A workshop laminates this fitting into the end of a thigh socket, and a prosthetic knee bolts under it. Datum: centre of the flat seat, z up into the socket, x to the rear.

What it must do:
- Sit on a flat disc 38.5 mm across, held by one central M10 countersunk screw with a 22.4 mm head. The screw must not work loose.
- Locate on two 5 mm dowels at y ±12.8, standing 4 mm out of the seat.
- Follow a socket end that in side view is an arc of about 52 mm radius, centred 17 mm ahead and 59 mm up. It may reach 130 mm up the back.
- Let the technician bend it to the individual socket, and give the resin a hold.
- With the laminate round it, carry 4,130 N acting 67 mm ahead of or 57 mm behind the seat's centre.
- Resist sweat.

Quantity: 1,500 a year.

Thin arms that bend by hand and a thick base that takes a screw are hard to get from one sheet. Investment casting makes them in one piece. Stainless 316 is ductile and resists sweat. Only the seat is ground and the holes drilled.

The arms are 2.4 mm thick and follow that arc at 52.5 mm radius. Two short ones, 11 mm wide, go forward. One long one runs up the back to about 114 mm and tapers from 21 to 13 mm, with two 5 mm holes for the resin.

The base widens from 32.6 mm at the seat to 38 mm. A 24 mm recess sinks the screw's head, and an M3 screw from behind bears on the head's cone to lock it. The dowel holes are reamed to 5.1 mm.

Arms soft enough to bend are not strong enough alone: bare, they yield well below 4,130 N. The laminate has to carry the rest, which a test must confirm.

The part in FreeCAD (millimetres):

```python
"""Anchor."""

import math
import FreeCAD as App
import Part
from FreeCAD import Vector

ANCHOR_T, ANCHOR_EDGE_R, DISH_R, DISH_CENTRE = 2.4, (1, 0.6), 52.5, Vector(-17.1, 0, 59.2)
FRONT_ARM_SLOPE, REAR_ARM_SLOPE = -3, 74.7
ARM_VIEW = 36  # the arms' outline is drawn on a plane that rises so much to the rear
ARM_HUB, ARM_HUB_R, ARM_ROOT_R = 6, 21.5, 7
FRONT_ARM_ROOT, FRONT_ARM_TIP, FRONT_ARM_W = (2, 9), (-21.5, 19), 11
REAR_ARM_TIP, REAR_ARM_W, REAR_ARM_END_W = 110, 21, 13
ARM_HOLE_D, ARM_HOLE_HEIGHTS = 5, (66, 98)
BASE_FOOT_R, BASE_R, BASE_CONE_H, BASE_BEND_R, BASE_BLEND_R = 16.3, 19, 8, 18, 2.5
RECESS_D, RECESS_Z, RECESS_R, ANCHOR_HOLE_D = 24, 7, 0.6, 10.5
ANCHOR_HEAD_D = 22.4
LOCK_SCREW = 3
LOCK_SCREW_Z = 4.6
DOWEL_Y = 12.8
DOWEL_UP = 4
DOWEL_HOLE = 5.1
DOWEL_HOLE_DEPTH = DOWEL_UP + 0.8


def towards(angle, length=1):
    """A vector in a side view, at an angle from the rear direction."""
    a = math.radians(angle)
    return Vector(length * math.cos(a), 0, length * math.sin(a))


def tangent_point(point, centre, radius, side):
    """Where a line from a point touches a circle."""
    reach = point - centre
    turn = App.Rotation(Vector(0, 0, 1), side * math.degrees(math.acos(radius / reach.Length)))
    return centre + turn.multVec(reach.normalize()) * radius


def drilled(diameter, depth, place, point=140):
    """A drilled hole that runs up from a place."""
    tip = diameter / 2 / math.tan(math.radians(point / 2))
    hole = Part.makeCylinder(diameter / 2, depth, place)
    return hole.fuse(Part.makeCone(diameter / 2, 0, tip, place + Vector(0, 0, depth)))


def turned(outline, corner, radius):
    """A solid of revolution about z from its half section (r, z), with one corner rounded."""
    points = [Vector(r, 0, z) for r, z in outline]
    p = points[corner]
    u = (points[corner - 1] - p).normalize()
    v = (points[corner + 1] - p).normalize()
    half = u.getAngle(v) / 2
    start, end = [p + w * (radius / math.tan(half)) for w in (u, v)]
    middle = p + (u + v).normalize() * (radius / math.sin(half) - radius)
    wire = Part.Wire([
        Part.makePolygon(points[:corner] + [start]),
        Part.Arc(start, middle, end).toShape(),
        Part.makePolygon([end] + points[corner + 1:] + points[:1]),
    ])
    return Part.Face(wire).revolve(Vector(0, 0, 0), Vector(0, 0, 1), 360)


def dish(radius, far=40):
    """Side view of one face of the anchor's arms, as corners: front end, the dish's three points, rear end."""
    bends = [DISH_CENTRE + towards(a - 90, radius) for a in (FRONT_ARM_SLOPE, (FRONT_ARM_SLOPE + REAR_ARM_SLOPE) / 2, REAR_ARM_SLOPE)]
    return [bends[0] - towards(FRONT_ARM_SLOPE, far), *bends, bends[2] + towards(REAR_ARM_SLOPE, far + 60)]


def above_dish(radius, far=40):
    """All that lies on the socket's side of one face of the arms."""
    p = dish(radius, far)
    wire = Part.Wire([
        Part.makePolygon([p[3], p[4], Vector(p[0].x, 0, p[4].z), p[0], p[1]]),
        Part.Arc(*p[1:4]).toShape(),
    ])
    face = Part.Face(wire)
    face.translate(Vector(0, -far, 0))
    return face.extrude(Vector(0, 2 * far, 0))


def arm_holes():
    """Each hole of the long arm, square to its inner face."""
    start = dish(DISH_R)[3]
    along, across = towards(REAR_ARM_SLOPE), towards(REAR_ARM_SLOPE + 90)
    places = [start + along * ((z - start.z) / along.z) for z in ARM_HOLE_HEIGHTS]
    return [Part.makeCylinder(ARM_HOLE_D / 2, 4 * ANCHOR_T, p - across * (2 * ANCHOR_T), across) for p in places]


def anchor_base():
    base = turned([(0, 0), (BASE_FOOT_R, 0), (BASE_R, BASE_CONE_H), (BASE_R, 30), (0, 30)], 2, BASE_BEND_R)
    return base.cut(above_dish(DISH_R + ANCHOR_T / 2))


def anchor_recess():
    """Over the screw's head."""
    return turned([(0, RECESS_Z), (RECESS_D / 2, RECESS_Z), (RECESS_D / 2, 27), (0, 27)], 1, RECESS_R)


def arm_root(start, along, out):
    """The fillet from an arm's straight side to the hub, as three points."""
    hub = Vector(ARM_HUB, 0, 0)
    reach = hub - start
    run = math.sqrt((ARM_HUB_R + ARM_ROOT_R) ** 2 - (ARM_ROOT_R - reach.dot(out)) ** 2)
    centre = start + along * (reach.dot(along) + run) + out * ARM_ROOT_R
    to_hub = (hub - centre).normalize()
    middle = centre + (to_hub - out).normalize() * ARM_ROOT_R
    return centre - out * ARM_ROOT_R, middle, centre + to_hub * ARM_ROOT_R


def arms_outline():
    """Two short arms forward and a long one back, around the hub."""
    hub = Vector(ARM_HUB, 0, 0)
    crown = Vector(REAR_ARM_TIP - REAR_ARM_END_W / 2, 0, 0)
    half_w = FRONT_ARM_W / 2
    halves, ends, fronts = [], [], []
    for side in (1, -1):
        root = Vector(ARM_HUB, side * REAR_ARM_W / 2, 0)
        end = tangent_point(root, crown, REAR_ARM_END_W / 2, -side)
        back = (end - root).normalize()
        rear = arm_root(root, back, Vector(-back.y, back.x, 0) * side)

        start, tip = [Vector(u, side * y, 0) for u, y in (FRONT_ARM_ROOT, FRONT_ARM_TIP)]
        front = (tip - start).normalize()
        out = Vector(front.y, -front.x, 0) * side
        outer = arm_root(start + out * half_w, front, out)
        inner = arm_root(start - out * half_w, front, out * -1)

        hub_middle = hub + ((rear[2] - hub) + (outer[2] - hub)).normalize() * ARM_HUB_R
        halves.append([
            Part.LineSegment(end, rear[0]),
            Part.Arc(*rear),
            Part.Arc(rear[2], hub_middle, outer[2]),
            Part.Arc(*outer),
            Part.LineSegment(outer[0], tip + out * half_w),
            Part.Arc(tip + out * half_w, tip + front * half_w, tip - out * half_w),
            Part.LineSegment(tip - out * half_w, inner[0]),
            Part.Arc(*inner),
        ])
        ends.append(end)
        fronts.append(inner[2])
    hub_front = Part.Arc(fronts[0], Vector(ARM_HUB - ARM_HUB_R, 0, 0), fronts[1])
    rear_end = Part.Arc(ends[1], Vector(REAR_ARM_TIP, 0, 0), ends[0])
    curves = halves[0] + [hub_front] + halves[1][::-1] + [rear_end]
    return Part.Wire([c.toShape() for c in curves])


def middle_of(edge):
    return edge.valueAt((edge.FirstParameter + edge.LastParameter) / 2)


def edges_on(shape, side):
    """The edges of a shape that lie on a shell."""
    return [e for e in shape.Edges if side.distToShape(Part.Vertex(middle_of(e)))[0] < 0.01]


def is_bend(edge):
    """Whether an edge is a straight line across the arms."""
    return isinstance(edge.Curve, Part.Line) and abs(edge.tangentAt(edge.FirstParameter).y) > 0.99


def anchor_casting():
    # two short arms forward and a long one back, cut from a dished sheet
    face = Part.Face(arms_outline())
    face.translate(Vector(0, 0, -80))
    anchor = face.extrude(Vector(0, 0, 160))
    anchor.rotate(Vector(0, 0, 0), Vector(0, 1, 0), -ARM_VIEW)
    anchor = anchor.common(above_dish(DISH_R + ANCHOR_T))
    anchor = anchor.cut(above_dish(DISH_R, 50))
    for radius, edge_radius in zip((DISH_R, DISH_R + ANCHOR_T), ANCHOR_EDGE_R):
        side = above_dish(radius).Shells[0]
        anchor = anchor.makeFillet(edge_radius, [e for e in edges_on(anchor, side) if not is_bend(e)])
    anchor = anchor.fuse(anchor_base()).removeSplitter()
    blend = [e for e in edges_on(anchor, side) if math.hypot(middle_of(e).x, middle_of(e).y) < BASE_R + 0.01]
    anchor = anchor.makeFillet(BASE_BLEND_R, blend)
    return anchor.cut(anchor_recess())


anchor = anchor_casting()

# screw hole with a 90 degree countersink
anchor = anchor.cut(Part.makeCylinder(ANCHOR_HOLE_D / 2, RECESS_Z + 2, Vector(0, 0, -1)))
anchor = anchor.cut(Part.makeCone(0, ANCHOR_HEAD_D / 2, ANCHOR_HEAD_D / 2, Vector(0, 0, RECESS_Z - ANCHOR_HEAD_D / 2)))

for y in (DOWEL_Y, -DOWEL_Y):
    anchor = anchor.cut(drilled(DOWEL_HOLE, DOWEL_HOLE_DEPTH, Vector(0, y, 0), 118))
anchor = anchor.cut(Part.makeCylinder(LOCK_SCREW / 2, BASE_R, Vector(0, 0, LOCK_SCREW_Z), Vector(1, 0, 0)))
for hole in arm_holes():
    anchor = anchor.cut(hole)

result = anchor
Part.show(result)
```
